Two steel posts carry the upper body of a 1,200 mm tall indoor robot, and each needs a foot to join it to the chassis plate. The post is a 30 mm square tube centred 62 mm from the robot's middle. The chassis has M6 nuts at 52 and 72 mm from the middle, 42 mm fore and aft. M4 screws for a side cover come up through the chassis at 93 mm, also 42 mm fore and aft; that cover's flange lies on the foot from 80 mm outward. A battery drawer 82 mm wide slides along the middle, and bulkheads stand 68 mm fore and aft. The worst load is 100 N pushed backward, 1,086 mm above the foot and shared by two posts, so 54 N m each. The frame is painted after joining. We need 3,000 a year.

The foot has to spread 54 N m from a narrow tube into four bolts. A flat plate of 5 mm S235 does that; it is laser-cut and welded to the post.

It measures 63 × 110 mm and starts 42 mm from the robot's middle, which leaves the drawer 1 mm. On that side the tube has a 5 mm ledge for its weld. The bolt rows are 84 mm apart, so each row takes 54,300 / 84 = 646 N. That force acts 27 mm from the tube's face. The tube holds only 30 mm of the plate's width, so we count no more than that: 30 × 5² / 6 = 125 mm³. The plate then sees 646 × 27 / 125 mm³ = 140 MPa, under the steel's 235.

All seven holes are 6.6 mm. Four take the M6 bolts. Two let the side cover's M4 screws pass with room for welding error. The seventh lies under the tube and vents it during coating.

The model, in FreeCAD:

```python
"""Foot."""

import FreeCAD as App
import Part
from FreeCAD import Vector

CLEAR = {2: 2.4, 2.9: 3.2, 3: 3.4, 3.5: 4, 4: 4.5, 5: 5.5, 6: 6.6}
CASTER_H = 60
CHASSIS_T = 4
DECK_Z = CASTER_H + CHASSIS_T
CHEEK_SCREW = (93, 42)
UPRIGHT_X = 62
PLATE_T, FOOT_X, FOOT_L, FOOT_BOLT_PITCH = 5, (42, 105), 110, (20, 84)
SIDES = (-1, 1)

FOOT_BOLTS = [(UPRIGHT_X + s * FOOT_BOLT_PITCH[0] / 2, t * FOOT_BOLT_PITCH[1] / 2) for s in SIDES for t in SIDES]
CHEEK_FOOT_SCREWS = [(CHEEK_SCREW[0], t * CHEEK_SCREW[1]) for t in SIDES]

foot = Part.makeBox(FOOT_X[1] - FOOT_X[0], FOOT_L, PLATE_T, Vector(FOOT_X[0], -FOOT_L / 2, DECK_Z))
foot = foot.makeFillet(5, [e for e in foot.Edges if e.BoundBox.ZLength > PLATE_T / 2])
holes = [
    Part.makeCylinder(CLEAR[6] / 2, PLATE_T + 2, Vector(x, y, DECK_Z - 1))
    for x, y in [*FOOT_BOLTS, *CHEEK_FOOT_SCREWS, (UPRIGHT_X, 0)]  # the middle hole vents the upright
]
foot = foot.cut(holes)

result = foot
Part.show(result)
```
